Rain that gets into the knee frame of an artificial leg must not run down into the shin tube, where a circuit board sits. Please design the closure between the two.

The frame has a flat, level aluminium floor with a round 31 mm opening in it, centred on the tube's axis. Two drain grooves lead outward across the floor from 19 mm off the axis, one on each side, and have to stay open. A lead of four thin AWG30 wires, insulated with silicone rubber and with a plug over 5 mm wide at each end, passes through the closure 9 mm in front of the axis; it is fitted once and sealed in place. There is no water pressure, only splashes and a shallow puddle, and nothing moves. Above the floor you have 5 mm. We build 1,500 legs a year.

Nothing loads this part, so a flat disc bonded over the opening is enough. It is die-cut from 2 mm silicone rubber sheet, which stands up to water and weather and lies down on a cast floor without machining. EPDM sheet does that too, but it fails at the wires: only silicone sealant sticks to their silicone insulation, and it grips bare EPDM poorly, so water would creep through the hole. To silicone sheet it sticks well, so one neutral-cure silicone bonds the disc to the floor and seals the wires in it. It gives off no acid that would attack the aluminium or the wires' copper.

At 38 mm diameter it laps the 31 mm opening by 3.5 mm all round, enough for a continuous ring of adhesive, and it stops where the drain grooves begin. The wires go through a 3 mm hole, 9 mm off centre. The hole is wider than the bundle, so that sealant can flow round each wire. The plugs don't fit through it, so the wires are threaded through before the housing of one plug is pushed onto their contacts.

CAD program (CadQuery, mm):

```python
"""Neck seal, die-cut from silicone rubber sheet. The tube's lead goes through its hole, in neutral-cure silicone sealant."""

import cadquery as cq

NECK_SEAL = (38, 2)
NECK_SEAL_HOLE = (-9, 3)

(d, thick), (x, hole) = NECK_SEAL, NECK_SEAL_HOLE
result = (
    cq.Workplane("XY")
    .circle(d / 2)
    .moveTo(x, 0)
    .circle(hole / 2)
    .extrude(thick)
)
```
